The base carries a six-axis arm for 5 kg and houses its first drive. Datum: the upright joint axis, x forward, and the floor.

- Floor plate: four M10 on a 128 mm square; two 6 mm pins at x 71, y ±45.
- Gear unit: seat 180 mm up, pilot 90, flange 115 × 9, twelve M4 on 102.
- Turning hub above it: 138 across, its eight screws on 126 driven from below while the joint stands at 30°.
- Turning skirt: 158 across, 204 mm up, 1 mm above the base's rim; a 150 mm face seal (groove 3 × 2) lies between.
- End stop: 8 mm pin at x −88, standing 10 mm above the rim.
- Motor: 60 square, 112 long, at x −46.5, under a plate whose top is 126 mm up; four M4 at (±20, ±48.5).
- Connector panel at the rear: 88 × 98 × 3.
- Bottom plate: 3 mm thick, let into the underside, with four countersunk M4.
- Rating plate on the left: 31 × 48 × 0.8.
- Gauge pin for the joint's zero: 3 mm, in a notch in the rim at 79 mm radius and 300°; its mate is in the skirt.
- Peak loads: 350 N m overturning at the floor (217 N m from the shoulder's drive, and the upright arm's push of 400 N there, 335 mm up), 178 N m about the axis.
- Plan: 180 × 230 at most.
- Dry factory air; 600 a year.

The base has to be a stiff tube, a motor housing and a foot in one. At 600 a year that is an A356 sand casting, with one core for the whole inside, milled from four sides.

The tube is 150 mm across with a 6 mm wall. A box at the rear, 104 mm wide, makes room for the motor's rear side and takes the panel. The gear sits on a 15 mm shelf, deep enough for M4 threads 12 mm long. Above the shelf a 141 mm well clears the hub by 1.5 mm all round. Eight 9.5 mm holes through the shelf let a driver reach the hub's screws.

The rim widens to 160 mm, which leaves metal on both sides of the seal groove. The stop pin stands in a small ear that slopes back into the wall.

The foot is 14 mm thick under the bolt heads. Overturning across the corners is the worst direction. It loads one bolt with 350 / (0.128 × √2) = 1,930 N, which is little for M10.

The part in CadQuery (millimetres):

```python
"""Base."""

import math
import cadquery as cq

POSE = {"A1": 30}
STOCK = 2  # on cast faces that are machined
DRAFT, BLEND = 2, 4
LEAD_IN = 0.5
PRESS = 0.02  # a dowel is so much thicker than the hole that keeps it
PITCH = {3: 0.5, 4: 0.7, 5: 0.8, 6: 1, 12: 1, 16: 1.5, 24: 1.5}
CLEAR = {3: 3.4, 4: 4.5, 5: 5.5, 10: 11}
CENTRE = ((0, 0),)
PLANES = {"X": "YZ", "Y": "XZ", "Z": "XY"}


def point(side, level, spot=(0, 0)):
    """The point at a level along the axis that side names; spot holds the two other coordinates, in the order x, y, z."""
    a, b = spot
    return cq.Vector(*{"X": (level, a, b), "Y": (a, level, b), "Z": (a, b, level)}[side[-1]])


def facing(side, level, spot=(0, 0)):
    """The plane through that point which looks toward side ("+X" to "-Z")."""
    return cq.Plane(point(side, level, spot), (0, 1, 0) if side[1] == "X" else (1, 0, 0), point(side, int(side[0] + "1")))


def polar(radius, angle, centre=(0, 0)):
    return centre[0] + radius * math.cos(math.radians(angle)), centre[1] + radius * math.sin(math.radians(angle))


def bolt_circle(d, count, start=0, centre=(0, 0)):
    return tuple(polar(d / 2, start + 360 * k / count, centre) for k in range(count))


def grid(first, second):
    return tuple((a, b) for a in first for b in second)


def turned(profile):
    """A closed profile of (radius, height), revolved about the Z axis."""
    return cq.Workplane("XZ").polyline(profile).close().revolve(360, (0, 0, 0), (0, 1, 0)).val()


def boss(side, level, spot, d, height, draft=DRAFT):
    """A drafted round boss whose top, d across, lies at the level and looks toward side."""
    body = turned([(0, 0), (d / 2, 0), (d / 2 + height * math.tan(math.radians(draft)), -height), (0, -height)])
    return body.moved(cq.Location(facing(side, level, spot)))


def beyond(side, level, size=1400):
    """All that lies past a level, toward side."""
    return cq.Workplane(facing(side, level)).box(size, size, size / 2, centered=(True, True, False))


class Holes:
    """Like holes in a face that lies at a level and looks toward side.

    kind: "through", "tap" (blind), "ream" (blind), "pocket" (flat floor) or "seat" (an H7 pocket with a lead-in).
    """

    def __init__(self, kind, side, level, spots, d, depth):
        self.kind, self.side, self.level = kind, side, level
        self.spots, self.d, self.depth = spots, d, depth

    def pilot(self):
        """Diameter and full depth of the drill that goes first."""
        if self.kind == "tap":
            return self.d - PITCH[self.d], self.depth + 2 * PITCH[self.d]
        return round(self.d - 0.2, 1), self.depth + 1

    def solids(self):
        r = self.d / 2
        wall = [(r + LEAD_IN, 0.5), (r + LEAD_IN, 0), (r, -LEAD_IN)] if self.kind == "seat" else [(r, 0.5)]
        floor = [(r, -self.depth), (0, -self.depth)]
        if self.kind in ("tap", "ream"):
            pilot, deep = self.pilot()
            floor = [(r, -self.depth), (pilot / 2, -self.depth), (pilot / 2, -deep),
                     (0, -deep - pilot / 2 * math.tan(math.radians(20)))]
        hole = turned([(0, 0.5), *wall, *floor])
        return [hole.moved(cq.Location(facing(self.side, self.level, spot))) for spot in self.spots]


def wheels(circles, side, level):
    """The outline that runs anticlockwise round circles (a, b, radius), as a belt does."""
    normals = [math.degrees(math.atan2(q[1] - p[1], q[0] - p[0]) - math.acos((p[2] - q[2]) / math.dist(p[:2], q[:2])))
               for p, q in zip(circles, circles[1:] + circles[:1])]
    outline = cq.Workplane(PLANES[side[-1]], origin=point(side, level)).moveTo(*polar(circles[0][2], normals[-1], circles[0][:2]))
    for k, (a, b, r) in enumerate(circles):
        start, after = normals[k - 1], circles[(k + 1) % len(circles)]
        sweep_angle = (normals[k] - start) % 360
        outline = (
            outline.threePointArc(polar(r, start + sweep_angle / 2, (a, b)), polar(r, normals[k], (a, b)))
            .lineTo(*polar(after[2], normals[k], after[:2]))
        )
    return outline.close().val()


def rounded(a0, a1, b0, b1, r):
    """The corner circles of a rounded rectangle."""
    return ((a0 + r, b0 + r, r), (a1 - r, b0 + r, r), (a1 - r, b1 - r, r), (a0 + r, b1 - r, r))


def prism(circles, side, start, end):
    """The body over such an outline, from one level to another."""
    return cq.Solid.extrudeLinear(cq.Face.makeFromWires(wheels(circles, side, start)), point(side, end - start))


class Recess:
    """A milled recess whose outline runs round circles, in a face that lies at a level and looks toward side."""

    def __init__(self, side, level, circles, depth):
        self.side, self.level, self.circles, self.depth = side, level, circles, depth

    def solids(self):
        out = int(self.side[0] + "1")
        return [prism(self.circles, self.side, self.level + out * 0.5, self.level - out * self.depth)]


NOTCH, NOTCH_DEPTH = 3, 5


def notch(side, level, radius, angle, centre=(0, 0)):
    """A mastering notch in the joint's rim. A 3 mm gauge pin drops into it and its mate in the turning skirt when the joint stands at zero."""
    return Recess(side, level, tuple((*polar(r, angle, centre), NOTCH / 2) for r in (radius, radius + 10)), NOTCH_DEPTH)


BASE_R, BASE_RIM_R, BASE_TOP = 75, 80, 203
FOOT, FOOT_T, FOOT_BOLTS = 158, 14, 128
HOUSING_HALF = 52
HOUSING_SIDE = ((-40, -12), (-40, 139), (-86, 135), (-114, 108), (-114, 76), (-108, 68), (-108, -12))
STOP_PIN_D = 8
STOP_SLEEVE = (13, 10)
A1_STOP_SPOT, A1_PIN_LENGTH = (-88, 0), 22
EAR, EAR_LOW, EAR_ROOT = ((*A1_STOP_SPOT, 8), (-70, 0, 14)), 189, (22, 180)
SKIRT_R = 79


def corbel(circles, start, end, root):
    """An upright cast lug between two heights, which then slopes back into its wall: root is that shift along x, and the height."""
    foot = wheels(circles, "Z", root[1]).moved(cq.Location((root[0], 0, 0)))
    return cq.Workplane(obj=cq.Solid.makeLoft([wheels(circles, "Z", start), wheels(circles, "Z", end), foot], True))


def drafted(outline, half, taper):
    """A body that narrows from the XZ plane toward both sides; its outline is drawn in (x, z)."""
    end = outline.offset2D(-half * math.tan(math.radians(taper)), "intersection")[0]
    frame = cq.Location(cq.Plane.named("XZ"))
    front, back = [
        cq.Solid.makeLoft([outline.moved(frame), end.moved(frame * cq.Location((0, 0, reach)))], True)
        for reach in (half, -half)
    ]
    return cq.Workplane(obj=front).union(cq.Workplane(obj=back))


def meeting(body, part):
    """A test for the edges along which two joined bodies meet: those that lie on no edge of either."""
    old = cq.Compound.makeCompound(body.edges().vals() + part.edges().vals())
    return lambda e: cq.Vertex.makeVertex(*e.positionAt(0.5).toTuple()).distance(old) > 0.01


def base_skin():
    side = (
        cq.Sketch()
        .polygon([*HOUSING_SIDE, HOUSING_SIDE[0]])
        .vertices(cq.selectors.BoxSelector((-120, 100, -1), (-50, 150, 1)))
        .fillet(30)
        .reset()
        .vertices(cq.selectors.BoxSelector((-120, 60, -1), (-100, 80, 1)))
        .fillet(12)
        .reset()
    )
    housing = (
        drafted(side.faces().val().outerWire(), HOUSING_HALF, 1.5)
        .faces("<Y or >Y")
        .edges()
        .filter(lambda e: e.Center().x < -45 and e.Center().z > 0)
        .fillet(6)
        .cut(beyond("-Z", 0))
    )
    foot = (
        drafted(cq.Workplane("XY", origin=(0, FOOT_T + 2.5 - 40 / 2, 0)).rect(FOOT + 2, 40).val(), FOOT / 2, 1.2)
        .edges()
        .filter(lambda e: min(abs(e.Center().x), abs(e.Center().y)) > FOOT / 2 - 3)
        .fillet(12)
        .cut(beyond("-Z", 0))
    )
    skin = (
        cq.Workplane("XZ")
        .lineTo(BASE_R, 0)
        .lineTo(BASE_R, 170)
        .spline([(BASE_RIM_R, 192)], tangents=[(0, 1), (0, 1)], includeCurrent=True)
        .lineTo(BASE_RIM_R, BASE_TOP + 8)
        .lineTo(0, BASE_TOP + 8)
        .close()
        .revolve(360, (0, 0, 0), (0, 1, 0))
    )
    for part, blend in ((housing, 2 * BLEND), (foot, BLEND - 1)):
        meets = meeting(skin, part)
        skin = skin.union(part).edges().filter(meets).filter(lambda e: e.Center().x > -BASE_R - 1).fillet(blend)
    ear = corbel(EAR, BASE_TOP + 8, EAR_LOW, EAR_ROOT)
    meets = meeting(skin, ear)
    return skin.union(ear).edges().filter(meets).filter(lambda e: e.Center().z < BASE_TOP + 7).fillet(BLEND - 1)


class Reducer:
    """A closed hollow strain-wave unit. Its flange seats on z = 0, the output looks up and the input end down."""

    def __init__(self, pcd, body, depth):
        self.pcd, self.body, self.depth = pcd, body, depth

    def flange_spots(self, centre=(0, 0)):
        return bolt_circle(self.pcd, 12, 0, centre)


SIZE_25 = Reducer(102, 90, 27.5)
A1_SEAT = 180
A1_MOTOR_FACE = 122
SEAL_WIDTH, SEAL_DEPTH = 3, 2
A1_SEAL_D = 150

BASE_ROOM_R, BASE_CEILING, PANEL_X, PLATE_T, A1_PLATE_T = 69, 165, -106, 3, 4
HUB_D = 138
HUB_PCD = 126
BASE_WELL = Holes("pocket", "+Z", BASE_TOP, CENTRE, HUB_D + 3, BASE_TOP - A1_SEAT)
BASE_SEAT = Holes("seat", "+Z", A1_SEAT, CENTRE, SIZE_25.body, SIZE_25.depth + 1)
BASE_REDUCER_TAPS = Holes("tap", "+Z", A1_SEAT, SIZE_25.flange_spots(), 4, 12)
BASE_ACCESS = Holes("through", "+Z", A1_SEAT, bolt_circle(HUB_PCD, 8, POSE["A1"]), 9.5, 19)
BASE_STOP_HOLE = Holes("ream", "+Z", BASE_TOP, (A1_STOP_SPOT,), STOP_PIN_D - PRESS, A1_PIN_LENGTH - STOP_SLEEVE[1])
A1_NOTCH = (SKIRT_R, 300)
BASE_NOTCH = notch("+Z", BASE_TOP, *A1_NOTCH)
BASE_POST_TAPS = Holes("tap", "-Z", A1_MOTOR_FACE + A1_PLATE_T, grid((-20, 20), (-48.5, 48.5)), 4, 10)
BOTTOM_OUTLINE = ((0, 0, 73), (-79, 36, 12), (-79, -36, 12))
BOTTOM_RECESS = Recess("-Z", 0, BOTTOM_OUTLINE, PLATE_T + 0.5)
BOTTOM_TAPS = Holes("tap", "-Z", BOTTOM_RECESS.depth, (*grid((46,), (-46, 46)), *grid((-85,), (-28, 28))), 4, 8.5)
FOOT_HOLES = Holes("through", "-Z", 0, grid(*[(-FOOT_BOLTS / 2, FOOT_BOLTS / 2)] * 2), CLEAR[10], FOOT_T + 3)
FOOT_PINS = Holes("ream", "-Z", 0, ((71, 45), (71, -45)), 6, 8)
FOOT_SEATS = Holes("pocket", "+Z", FOOT_T + 3, FOOT_HOLES.spots, 20.5, 3)
PANEL_RECESS = Recess("-X", PANEL_X - 9, rounded(-44, 44, 8, 106, 8.5), 9)
PANEL_TAPS = Holes("tap", "-X", PANEL_X, grid((-38, 38), (14, 99)), 4, 9)
RATING_RECESS = Recess("+Y", HOUSING_HALF, rounded(-101, -70, 23, 71, 3.2), 0.8)


def base_room():
    """The core, with its prints at top, bottom and rear."""
    bore_r, well_r = SIZE_25.body / 2 - STOCK, BASE_WELL.d / 2 - STOCK
    room = cq.Workplane(obj=turned([
        (0, -40), (BASE_ROOM_R, -40), (BASE_ROOM_R, BASE_CEILING - 3), (BASE_ROOM_R - 3, BASE_CEILING),
        (bore_r, BASE_CEILING), (bore_r, A1_SEAT + STOCK),
        (well_r, A1_SEAT + STOCK), (well_r, BASE_TOP + 40), (0, BASE_TOP + 40),
    ]))
    room = (
        room.union(prism(((-44, 20, 4), (-44, 129, 4), (-74, 103, 25), (-95, 20, 4)), "Y", 6 - HOUSING_HALF, HOUSING_HALF - 6))
        .union(prism(rounded(-80, 0, -44, 44, 12), "Z", -40, 20))
        .union(prism(rounded(-37.5, 37.5, 18, 96, 12), "X", -150, -90))
    )
    for spot in BASE_POST_TAPS.spots:
        room = room.cut(boss("-Z", BASE_POST_TAPS.level - STOCK, spot, 11, 45))
    for x, y in BOTTOM_TAPS.spots[:2]:
        room = room.cut(prism(((x, y, 6), (1.2 * x, 1.2 * y, 8)), "Z", 1, 18))
    return room


def spot_faces(taps, d=14):
    """The cut that faces the cast bosses round tapped holes."""
    return Holes("pocket", taps.side, taps.level + STOCK * int(taps.side[0] + "1"), taps.spots, d, STOCK)


seal_groove = (
    cq.Workplane("XY", origin=(0, 0, BASE_TOP - SEAL_DEPTH))
    .circle((A1_SEAL_D + SEAL_WIDTH) / 2)
    .circle((A1_SEAL_D - SEAL_WIDTH) / 2)
    .extrude(SEAL_DEPTH + 1)
)

base = base_skin().cut(beyond("+Z", BASE_TOP)).cut(base_room())
for pattern in (
    BASE_WELL, BASE_SEAT, BASE_REDUCER_TAPS, BASE_ACCESS, BASE_NOTCH, BASE_STOP_HOLE,
    BOTTOM_RECESS, BOTTOM_TAPS, FOOT_HOLES, FOOT_PINS, FOOT_SEATS, spot_faces(BASE_POST_TAPS), BASE_POST_TAPS,
    PANEL_RECESS, PANEL_TAPS, RATING_RECESS,
):
    base = base.cut(cq.Workplane("XY").newObject(pattern.solids()))

result = base.cut(seal_groove)
```
